Design the piece that joins a bought drive wheel to a gear motor's shaft on an indoor robot; 48 a year are needed. All distances run outward from the gearhead's face. The shaft is 14 mm thick up to 6 mm, then 10 mm up to its end at 32 mm, with a 3 × 3 × 16 parallel key centred at 19 mm and an M4 thread in its end. A motor bracket covers the gearhead up to 4 mm, with a 34 mm opening round the shaft. The wheel has a 24 mm bore, a 5 mm web whose inner face must lie at 24 mm, and four 5.5 mm holes on a 42 mm circle. The motor gives 12 N m at peak in both directions, and the wheel carries up to 170 N.

Torque that reverses at every stop decides this part. At 12 N m the key pushes with 12 / 0.005 = 2,400 N on a hub flank 13 long. It stands 1.2 out of the shaft, and the rest of the 1.4 deep keyway is clearance, so the flank sees 2,400 / (1.2 × 13), about 154 MPa. Free-cutting steel takes that with reserve, and it turns, reams and broaches cleanly.

The hub runs from the shaft's step at 6 mm to 33 mm. That is 1 mm past the shaft's end, so a washer under the M4 end screw clamps the hub against the step and not the shaft's own face. The keyway is broached right through.

A flange of 56 × 8 ends at 24 mm and sets the wheel's place. Beyond it a spigot, 0.03 mm under 24, centres the wheel. The flange has four M5 threads on the 42 mm circle; at peak torque each screw sees 12 / (4 × 0.021) = 143 N. Towards the motor only a 24 mm boss remains, which ends 2 mm short of the bracket. The hub is blackened against rust.

The part in build123d (millimetres):

```python
"""Wheel hub."""

import math
from build123d import *

LOW = (Align.CENTER, Align.CENTER, Align.MIN)
UP = (0, 0, 1)


def polar(radius, degrees):
    return radius * math.cos(math.radians(degrees)), radius * math.sin(math.radians(degrees))


def circle_of(pitch, count, start=45):
    return [polar(pitch / 2, start + 360 * k / count) for k in range(count)]


def facing(point, way):
    return Location(Plane(point, z_dir=way))


BREAK = 0.5
AXLE_D = 10
AXLE_STEP = 6
KEY = 3
HUB_FLANGE = 56
HUB_FLANGE_T = 8
HUB_FACE = 24
HUB_END = 33
HUB_PILOT = 24
HUB_PCD = 42
SLIP = 0.03


def rod(at, way, d, long, mode=Mode.ADD):
    with Locations(facing(at, way)):
        Cylinder(d / 2, long, align=LOW, mode=mode)


def bore(at, way, d, deep):
    rod(at, way, d, deep, Mode.SUBTRACT)


def block(x, y, z, mode=Mode.ADD):
    with Locations((sum(x) / 2, sum(y) / 2, sum(z) / 2)):
        Box(abs(x[1] - x[0]), abs(y[1] - y[0]), abs(z[1] - z[0]), mode=mode)


def through(points, d):
    for x, y in points:
        bore((x, y, -2000), UP, d, 4000)


def turned(outline):
    """A sketch of (diameter, z) corners, to revolve about z."""
    with BuildSketch(Plane.XZ) as half:
        Polygon(*[(d / 2, z) for d, z in outline], align=None)
    return half.sketch


WHEEL_HUB = [(AXLE_D + 2 * BREAK, AXLE_STEP), (HUB_PILOT - 2 * BREAK, AXLE_STEP), (HUB_PILOT, AXLE_STEP + BREAK), (HUB_PILOT, HUB_FACE - HUB_FLANGE_T), (HUB_FLANGE - 2 * BREAK, HUB_FACE - HUB_FLANGE_T), (HUB_FLANGE, HUB_FACE - HUB_FLANGE_T + BREAK),
             (HUB_FLANGE, HUB_FACE - BREAK), (HUB_FLANGE - 2 * BREAK, HUB_FACE), (HUB_PILOT - SLIP, HUB_FACE), (HUB_PILOT - SLIP, HUB_END - BREAK), (HUB_PILOT - SLIP - 2 * BREAK, HUB_END), (AXLE_D, HUB_END), (AXLE_D, AXLE_STEP + BREAK)]
KEYWAY_TO = AXLE_D / 2 + 1.4  # DIN 6885

with BuildPart() as hub:
    revolve(turned(WHEEL_HUB), Axis.Z)
    block((0, KEYWAY_TO), (-KEY / 2, KEY / 2), (0, HUB_END), Mode.SUBTRACT)
    through(circle_of(HUB_PCD, 4), 5)

result = hub.part
```
